- A tube that keeps cables off the fast shaft inside a hollow joint drive of a legged robot.
- Datum: the end face of the output flange's pilot; depths run into the drive.
- Output flange: 15 mm bore, 4.2 mm long. The tube turns with it.
- Motor shaft: 16 mm bore, from 4.7 to 55.5 mm deep, spinning at twenty times the output's speed.
- The driver board begins at 56 mm, with a 14 mm hole.
- In front of the datum the joined link has a 40 mm bore. At the hip it is open right through, and the cable leaves there; at the knee it is closed 3.5 mm from the datum, and no cable passes.
- What passes: a 6.4 mm braided cable, with its plugs threaded through one by one. It twists as the joint swings through up to 154°.
- Yearly need: eight.

Plugs want the widest bore and the spinning shaft wants clearance, with only 16 mm to share. A 12 mm bore in a 14.8 mm tube leaves a 1.4 mm wall and 0.6 mm of air all round.

A tube this thin and 57 mm long must be straight and smooth, so it is turned from 7075. Only the first 4.5 mm is 15.03 mm across, a light press in the flange's bore. The rest is relieved and slides in freely.

A head 20 mm across and 1.5 mm thick sets the depth and stays within the space under the link. The cable twists against both mouths, so the front one has a 1.5 mm chamfer and the rear one 0.8 mm. The tube ends level with the shaft at 55.5 mm, so no spinning edge is left bare beside the cable.

The model, in FreeCAD:

```python
"""Large liner. The datum, the end face of the flange's pilot, is at z = 2; depths run toward -z."""

import FreeCAD as App
import Part
from FreeCAD import Vector

PRESS = 0.03
PILOT_H = 2
LINER_D, LINER_BORE = 15, 12
Z_BOARD = {"large": -54, "drum": -74, "ankle": -41}
MAGNET_GAP = 0.5


def liner_section(size):
    end = Z_BOARD[size] + MAGNET_GAP
    return [
        (LINER_BORE, PILOT_H + 1.5, 1.5),
        (20, PILOT_H + 1.5),
        (20, PILOT_H),
        (LINER_D + PRESS, PILOT_H),
        (LINER_D + PRESS, -2.5),
        (LINER_D - 0.2, -3),
        (LINER_D - 0.2, end, 0.3),
        (LINER_BORE, end, 0.8),
    ]


def chamfered(section):
    """The corners (radius, z) of a section, with its chamfers."""
    points, out = [Vector(d / 2, 0, z) for d, z, *_ in section], []
    for k, (_, _, *size) in enumerate(section):
        here = points[k]
        if size:
            for other in (points[k - 1], points[(k + 1) % len(points)]):
                out.append(here + (other - here).normalize() * size[0])
        else:
            out.append(here)
    return out


def half_section(section):
    points = chamfered(section)
    return Part.Face(Part.makePolygon(points + [points[0]]))


section = liner_section("large")

piece = half_section(section).revolve(Vector(0, 0, 0), Vector(0, 0, 1), 360)

result = piece
Part.show(result)
```
